- One of four wheels of a toy lunar rover. It should look chunky, with a coarse moon-vehicle tread and a spoked face.
- Datum: the wheel's inner side, on the axle's centre line; z outward, in mm.
- The axle's centre runs 17 above the floor.
- Axle: 2.0 across, reaching to z = 11.5. Its last 3.3 holds a knurl 3 long and 2.1 across, then a 0.3 chamfer. The axle must stop at that depth.
- A loose collar, 4.3 across, bears on the hub at z = 0.
- The deck's edge is 1 inboard of the datum, and the axle floats 0.5.
- Loads: 6.5 N down; up to 5 mN·m of drive.
- Pushed on by hand, without glue, with at most 120 N.
- 80,000 a year.

A chunky wheel moulded solid would be heavy, slow to cool and full of sink marks. So this is a cup, 34 mm across and 14 wide, open toward the deck, with a 1.1 mm wall under the lugs and a 1.8 mm face. It is black PP, cheap and tough, and the volume pays for the mould.

The tread has three bands: 20 coarse lugs that wrap the outer shoulder, 100 fine ribs, and 20 shallow blocks inside. The mould parts at z = 6.7, between ribs and lugs, so lugs and blocks taper away from that line and no slides are needed. Six windows leave spokes 1.9 mm wide.

The hub's bore is blind and ends at z = 11.5, so the axle bottoms there and sets the wheel's position. A 2.5 mm mouth guides the axle for 5.5 mm. Beyond it the bore is 2.05, free on the shaft and 0.05 tight on the knurl. I estimate 76 N to push it home, still to be tested.

The part in CadQuery (millimetres):

```python
"""Wheel."""

import math
import cadquery as cq

WHEEL_R, WHEEL_W = 17, 14
SHAFT_D = 2  # axles and motor shaft: the 2 mm standard of hobby gears and wheels
AXLE_L = 85
END_FLOAT = 0.5  # each way
COLLAR_L = 5
DRAFT, ROOT_FILLET = 1, 0.4  # of the mouldings
PRESS, BORE_LEAD = 0.05, 0.3  # interference on the diameter, and lead-in
KNURL_RISE = 0.1  # on the diameter, at the crests of the axle's straight knurls
WHEEL_KNURL_D = SHAFT_D + KNURL_RISE
WHEEL_BORE = WHEEL_KNURL_D - PRESS
SUPPORT_SPAN = 51  # over the outer faces of the two supports that an axle runs in
COLLAR_Y = SUPPORT_SPAN / 2 + END_FLOAT
WHEEL_Y = COLLAR_Y + COLLAR_L
LUGS, LUG_W, RIBS, RIB_W, BLOCK_W = 20, 2.6, 100, 0.6, 2.7
BLOCK_BAND, WHEEL_PARTING, TREAD_STEP = 4, 6.7, 0.3
CARCASS_R, SHOULDER_Z, SIDEWALL_R, SIDEWALL_Z, WHEEL_WALL = 16.2, 8.5, 12, 13.3, 1.1
LUG_TOP = 12
RIM_R, WINDOW_IN, WINDOW_OUT, SPOKES, SPOKE_W, WINDOW_FILLET = 11.7, 5, 10.1, 6, 1.9, 0.8
DIMPLE_D, DIMPLE_R, CAP_HEX, CAP_D, CAP_PIP_D, DIMPLE_DEPTH = 1.5, 3.5, 3.4, 2.2, 1, 0.5
HUB_D, HUB_MOUTH_D, HUB_MOUTH_L = 4.8, 2.5, 5.5
HUB_BORE_L = AXLE_L / 2 - WHEEL_Y


def drafted(size, height, angle=DRAFT):
    return size - height * math.tan(math.radians(angle))


def carcass(inset):
    """The wheel's cup as a solid of revolution, inset from its outside."""
    wall, top = CARCASS_R - inset, SIDEWALL_Z - inset
    mouth = drafted(wall, -WHEEL_PARTING if inset else WHEEL_PARTING)
    side = (SIDEWALL_R - inset / 4, top)
    return (
        cq.Workplane("XZ")
        .moveTo(*side)
        .lineTo(0, top)
        .lineTo(0, 0)
        .lineTo(mouth, 0)
        .lineTo(wall, WHEEL_PARTING)
        .lineTo(drafted(wall, SHOULDER_Z - WHEEL_PARTING), SHOULDER_Z)
        .tangentArcPoint(side, relative=False)
        .close()
        .revolve(360, (0, 0, 0), (0, 1, 0))
    )


def tread_block(section, width, far_z):
    """One block of the tread on +x: a ring of this section, cut to a width that narrows away from the parting."""
    narrow = drafted(width / 2, abs(far_z - WHEEL_PARTING))
    flanks = (
        cq.Workplane("YZ")
        .polyline([(-width / 2, WHEEL_PARTING), (width / 2, WHEEL_PARTING), (narrow, far_z), (-narrow, far_z)])
        .close()
        .extrude(2 * WHEEL_R)
    )
    return cq.Workplane("XZ").polyline(section).close().revolve(360, (0, 0, 0), (0, 1, 0)).intersect(flanks)


def polar_copies(part, count, start_angle=0):
    """Copies of a part, evenly spaced about the wheel's axis."""
    shape = part.val()
    return cq.Workplane("XY").polarArray(0, start_angle, 360, count).eachpoint(lambda loc: shape.moved(loc))


rib_root, lug_r = WHEEL_R - TREAD_STEP, drafted(WHEEL_R, LUG_TOP - WHEEL_PARTING)
lug = tread_block(
    [(SIDEWALL_R - 1, WHEEL_PARTING), (WHEEL_R, WHEEL_PARTING), (lug_r, LUG_TOP - 0.5), (lug_r - 0.5, LUG_TOP),
     (SIDEWALL_R, SIDEWALL_Z - 0.1), (SIDEWALL_R - 1, SIDEWALL_Z - 0.1)],
    LUG_W, WHEEL_W,
)
block = tread_block(
    [(SIDEWALL_R, 0), (drafted(rib_root, WHEEL_PARTING), 0),
     (drafted(rib_root, WHEEL_PARTING - BLOCK_BAND), BLOCK_BAND), (SIDEWALL_R, BLOCK_BAND)],
    BLOCK_W, 0,
)
underside = SIDEWALL_Z - WHEEL_WALL

apex = SPOKE_W / 2 / math.sin(math.pi / SPOKES)
spread = math.tan(math.pi / SPOKES)
window_y = (WINDOW_IN - apex) * spread
corner_angle = math.pi / SPOKES - math.asin(SPOKE_W / 2 / WINDOW_OUT)
corner_x, corner_y = WINDOW_OUT * math.cos(corner_angle), WINDOW_OUT * math.sin(corner_angle)
window = (
    cq.Workplane("XY", origin=(0, 0, underside))
    .moveTo(WINDOW_IN, -window_y)
    .lineTo(corner_x, -corner_y)
    .threePointArc((WINDOW_OUT, 0), (corner_x, corner_y))
    .lineTo(WINDOW_IN, window_y)
    .close()
    .extrude(WHEEL_W - underside)
    .edges("|Z")
    .fillet(WINDOW_FILLET)
)

# carcass, rim and the three bands of the tread
rim = cq.Workplane("XY", origin=(0, 0, SIDEWALL_Z)).circle(RIM_R).extrude(WHEEL_W - SIDEWALL_Z)
ribs = (
    cq.Workplane("XY", origin=(0, 0, BLOCK_BAND))
    .circle(WHEEL_R)
    .extrude(WHEEL_PARTING - BLOCK_BAND)
    .polarArray(rib_root + 0.5, 180 / RIBS, 360, RIBS)
    .rect(1, 2 * math.pi * WHEEL_R / RIBS - RIB_W)
    .cutBlind(WHEEL_PARTING - BLOCK_BAND)
)
wheel = (
    carcass(0)
    .union(rim)
    .union(ribs)
    .union(polar_copies(lug, LUGS))
    .union(polar_copies(block, LUGS, 180 / LUGS))
    .cut(carcass(WHEEL_WALL))
)

# hub, with a stepped bore that the axle bottoms in
hub = (
    cq.Workplane("XZ")
    .polyline([
        (HUB_MOUTH_D / 2, 0),
        (drafted(HUB_D / 2, underside), 0),
        (HUB_D / 2, underside),
        (0, underside),
        (0, HUB_BORE_L),
        (WHEEL_BORE / 2, HUB_BORE_L),
        (WHEEL_BORE / 2, HUB_MOUTH_L),
        (drafted(HUB_MOUTH_D / 2, HUB_MOUTH_L), HUB_MOUTH_L - BORE_LEAD),
    ])
    .close()
    .revolve(360, (0, 0, 0), (0, 1, 0))
)
wheel = (
    wheel.union(hub)
    .edges("%CIRCLE")
    .filter(lambda e: abs(2 * e.radius() - HUB_D) < 1e-4)
    .fillet(ROOT_FILLET)
)

# windows between the spokes
wheel = wheel.cut(polar_copies(window, SPOKES))

# mock wheel bolts and centre cap
cap_corner_r = CAP_HEX / 2 / math.cos(math.pi / SPOKES)
cap_angles = [(2 * i + 1) * math.pi / SPOKES for i in range(SPOKES)]
cap = (
    cq.Workplane("XY", origin=(0, 0, WHEEL_W))
    .polyline([(cap_corner_r * math.cos(a), cap_corner_r * math.sin(a)) for a in cap_angles])
    .close()
    .moveTo(0, 0)
    .circle(CAP_D / 2)
    .extrude(-DIMPLE_DEPTH)
)
dimples = (
    cq.Workplane("XY", origin=(0, 0, WHEEL_W))
    .circle(CAP_PIP_D / 2)
    .polarArray(DIMPLE_R, 0, 360, SPOKES)
    .circle(DIMPLE_D / 2)
    .extrude(-DIMPLE_DEPTH)
)
wheel = wheel.cut(cap).cut(dimples)

result = wheel
```
